- Carries six full bottles in a centrifuge rotor at 15,000 rpm; each weighs 300 g and pulls outward with 68 kN.
- Datum: large end of the spindle's taper, heights upward.
- Spindle: 30 mm at the datum, 14° to the axis, then a 20 mm pilot.
- Two 5 x 16 mm drive pins on a 44 mm circle, 6 mm proud below the datum; 455 N each.
- Bottles: 61 mm diameter, 10 mm bottom corner, straight to 106 mm, tilted 23°. Floor centres at 110.5 mm radius, height 7.5 mm.
- Threaded insert: M27 x 1.5 left hand, 28 mm sealed spigot, collar seated at 89 mm.
- Lid: 45° cone, 172 mm across at 160.5 mm; below it a 167.4 mm lip with a 3 mm O-ring in a 162.8 mm groove.
- Must hold 250 mL of spill off the lid seal.
- Swing limit 320 mm. Autoclaved at 121 °C. 600 a year.

Weight is most of the load here, so I want strength per kilogram: 7075-T6, forged, then turned, with the cavities cut on an inclined fixture. A sawn disc would weigh 35 kg, and 600 a year justifies dies.

The 62 mm bores are 101 mm deep, supporting nearly all of the bottle's straight wall. The outer cone runs parallel to them and leaves 9.4 mm of wall, or 8.8 mm at the widened mouths; the floors are 10.3 mm thick. The largest diameter is 290 mm.

A recess lightens the underside but leaves a deep disc that ties the cavities together. Seat and pin holes go in a 58 mm boss below that disc, where its stretch hardly reaches them.

The chamber widens to 203 mm under a shoulder that turns in to the 167.8 mm opening, so spilled liquid stands outside the lid seal's radius. The opening still lets the bottles, and the cutter, pass along the cavity axes. A 20° lead-in below the cone eases the O-ring in.

The model, in OpenSCAD:

```openscad
// Body. Heights here run from its foot; the brief's datum lies 12 mm above that, at BOSS_Z.

$fn = 96;

EDGE = 0.5;  // broken edges
ANGLE = 23;  // of the cavities, and of the outer cone, to the axis
SIN = sin(ANGLE);
COS = cos(ANGLE);
TAN = tan(ANGLE);
PLACES = 6;
SAMPLE_R = 135.9;
CAVITY_D = 62;
CAVITY_DEPTH = 101;
CAVITY_CORNER = 10;
LEAD_IN = 0.6;
LEAD_IN_DEPTH = 2;
CAVITY_Z = 19.5;  // the middle of its floor
CAVITY_R = SAMPLE_R - CAVITY_CORNER * (1 - SIN) - (CAVITY_D / 2 - CAVITY_CORNER) * COS;
MOUTH_R = CAVITY_R - CAVITY_DEPTH * SIN;
MOUTH_Z = CAVITY_Z + CAVITY_DEPTH * COS;
BODY_R = 145;
WALL_R = 106;
RIM_R = 89.5;
BAND_Z = 23;
CONE_Z = 41.5;
SHOULDER_Z = 161;
RIM_Z = 172.5;
FOOT_R = BODY_R - BAND_Z / TAN;  // the underside lies square to the cavities
WAIST_Z = CONE_Z + (BODY_R - WALL_R) / TAN;
WAIST_BLEND = 40;
OPENING_R = 83.9;
OPENING_DEPTH = 8;
// a 45 degree cone that centres the lid, over a 20 degree lead-in for its O-ring
RIM_SEAT = 1.3;
RIM_LEAD = 0.8;
RIM_LEAD_DEPTH = 2.2;
// spills collect under the shoulder, and run back into the cavities
CHAMBER_R = 101.5;
CHAMBER_TOP = 158;
FLOOR_Z = 101;
// the disc above it ties the cavities to the hub at full speed
RECESS_R = 74;
RECESS_Z = 36;
RECESS_CORNER = 10;
// hangs free of the strained disc, so seat and pin holes keep their size at speed
BOSS_R = 29;
BOSS_Z = 12;
// M27 x 1.5, left hand, for the hub insert
PORT_D = 28;
PORT_DEPTH = 7;
PORT_THREAD_D = 27;
PORT_PITCH = 1.5;
PORT_THREAD_END = 20;
PORT_END = 23;
PORT_CORE_D = PORT_THREAD_D - PORT_PITCH;
SEAT_D = 30;
SEAT_ANGLE = 14;
PILOT_D = 20;
SEAT_TOP = BOSS_Z + (SEAT_D - PILOT_D) / 2 / tan(SEAT_ANGLE);
PIN_D = 5;
PIN_DEPTH = 10;
PIN_R = 22;
PIN_PRESS = 0.02;

SAG = 0.01;  // of the facets of a profile's arcs
EPS = 0.01;

// profiles: [r, z] or [r, z, corner radius]
BODY_OUTSIDE = [
    [FOOT_R, 0, 5],
    [BODY_R, BAND_Z, EDGE],
    [BODY_R, CONE_Z, EDGE],
    [WALL_R, WAIST_Z, WAIST_BLEND],
    [WALL_R, SHOULDER_Z, EDGE],
    [RIM_R, RIM_Z]
];
BODY_RIM = [
    [OPENING_R + RIM_LEAD + RIM_SEAT, RIM_Z],
    [OPENING_R + RIM_LEAD, RIM_Z - RIM_SEAT],
    [OPENING_R, RIM_Z - RIM_SEAT - RIM_LEAD_DEPTH, 2]
];
BODY_CHAMBER = [
    [OPENING_R, RIM_Z - OPENING_DEPTH],
    [CHAMBER_R, CHAMBER_TOP, 5],
    [CHAMBER_R, MOUTH_Z + (CHAMBER_R - MOUTH_R) * TAN, 2],
    [MOUTH_R - (MOUTH_Z - FLOOR_Z) / TAN, FLOOR_Z, 10]
];
BODY_PORT = [
    [PORT_D / 2 + 0.6, FLOOR_Z],
    [PORT_D / 2, FLOOR_Z - 1.5],
    [PORT_D / 2, FLOOR_Z - PORT_DEPTH],
    [PORT_THREAD_D / 2, FLOOR_Z - PORT_DEPTH - EDGE],
    [PORT_THREAD_D / 2, FLOOR_Z - PORT_THREAD_END],
    [PORT_CORE_D / 2, FLOOR_Z - PORT_THREAD_END],
    [PORT_CORE_D / 2, FLOOR_Z - PORT_END],
    [PILOT_D / 2, FLOOR_Z - PORT_END]
];
BODY_RECESS = [
    [RECESS_R, 0, 3],
    [RECESS_R - RECESS_Z * TAN, RECESS_Z, RECESS_CORNER],
    [BOSS_R, RECESS_Z, RECESS_CORNER],
    [BOSS_R, BOSS_Z]
];
BODY_SEAT = [
    [SEAT_D / 2, BOSS_Z, 1],
    [PILOT_D / 2, SEAT_TOP]
];
CAVITY = [
    [0, 0],
    [CAVITY_D / 2, 0, CAVITY_CORNER],
    [CAVITY_D / 2, CAVITY_DEPTH - LEAD_IN_DEPTH - 1],
    [CAVITY_D / 2 + LEAD_IN, CAVITY_DEPTH - 1],
    [CAVITY_D / 2 + LEAD_IN, CAVITY_DEPTH + 10],
    [0, CAVITY_DEPTH + 10]
];
PIN_PLACES = [[0, PIN_R], [0, -PIN_R]];

function reversed(list) = [for (i = [len(list) - 1 : -1 : 0]) list[i]];
function xy(p) = [p[0], p[1]];
function unit(v) = v / norm(v);

// the arc of radius r that rounds corner p between its neighbours a and b
function arc(a, p, b, r) =
    let (
        u = unit(a - p),
        v = unit(b - p),
        half = acos(u * v) / 2,
        inward = unit(u + v),
        centre = p + inward * r / sin(half),
        middle = atan2(-inward[1], -inward[0]),
        sweep = (180 - 2 * half) * (cross(u, v) < 0 ? 1 : -1),
        steps = ceil(abs(sweep) / (2 * acos(1 - SAG / r)))
    )
    [for (k = [0 : steps])
        let (t = middle + sweep * (k / steps - 0.5))
        centre + r * [cos(t), sin(t)]];

module section(points) {
    n = len(points);
    polygon([
        for (i = [0 : n - 1])
            let (p = points[i])
            each len(p) > 2
                ? arc(xy(points[(i + n - 1) % n]), xy(p), xy(points[(i + 1) % n]), p[2])
                : [p]
    ]);
}

module turned(points) {
    rotate_extrude() section(points);
}

module blank() {
    turned(concat(BODY_OUTSIDE, BODY_RIM, BODY_CHAMBER, BODY_PORT,
                  reversed(concat(BODY_RECESS, BODY_SEAT))), $fn = 180);
}

module cavity() {
    turned(CAVITY);
}

difference() {
    blank();
    for (i = [0 : PLACES - 1])
        rotate([0, 0, 360 / PLACES * i])
            translate([CAVITY_R, 0, CAVITY_Z])
                rotate([0, -ANGLE, 0])
                    cavity();
    for (p = PIN_PLACES)
        translate([p[0], p[1], BOSS_Z - EPS])
            cylinder(d = PIN_D - PIN_PRESS, h = PIN_DEPTH + EPS);
}
```
